On a lift's carriage, two horizontal steel plates carry the pins of a front and a rear arm. Something has to join the plates midway between the pins, and to back up the arm locks.

Datum: x = 0 at the carriage's flat front, y = 0 midway between the pins, z = 0 on the lower plate.
- The plates are 139 mm apart and reach to x = 137. The pins stand at x = 85, y = ±125.
- A lock block presses sideways towards y = 0 with up to 46 kN, at z = 32, between x = 15 and 73.
- This part also ends the front arm's inward swing, at 70 to 75 degrees from straight out. The arm's inner edge is straight, tangent to a circle of 52 mm radius round the pin, and converges on the arm's axis at 25.5 degrees.
- Wet, salty surroundings. 1,000 lifts a year, two carriages each.

A single upright plate does all three jobs: it ties the plates, it backs the lock blocks on both its faces, and its front corner stops the arm.

The lock's push sets the thickness. Taken as a strip held only at top and bottom, the web sees 46 kN x 32 x 107² / 139², about 0.87 kNm. At 12 mm thick and 125 mm long that is 290 MPa, within S355. At 10 mm it would be about 420 MPa and yield. The weld to the carriage front helps further, and isn't counted.

The arm's stop sets the length. With the web's front edge at x = 125, the arm's inner edge meets the corner at 72 degrees. That also leaves the web 12 mm short of the plates' edge, room for the weld.

It is a plain rectangle, 139 x 125 mm, laser-cut, MIG welded on its edges and powder coated with the carriage.

CAD program (OpenSCAD, mm):

```openscad
// Centre web, drawn lying flat.
//
// x is the height above the lower plate; y runs out from the carriage, with 0 at
// the web's mid-length; z is the thickness.

$fn = 96;

car_bottom = 22;
plate_t = 20;
upper_plate_z = 181;
web_t = 12;
web_l = 125;
lower_lug_z = car_bottom + plate_t;

translate([0, -web_l / 2, 0])
    cube([upper_plate_z - lower_lug_z, web_l, web_t]);
```
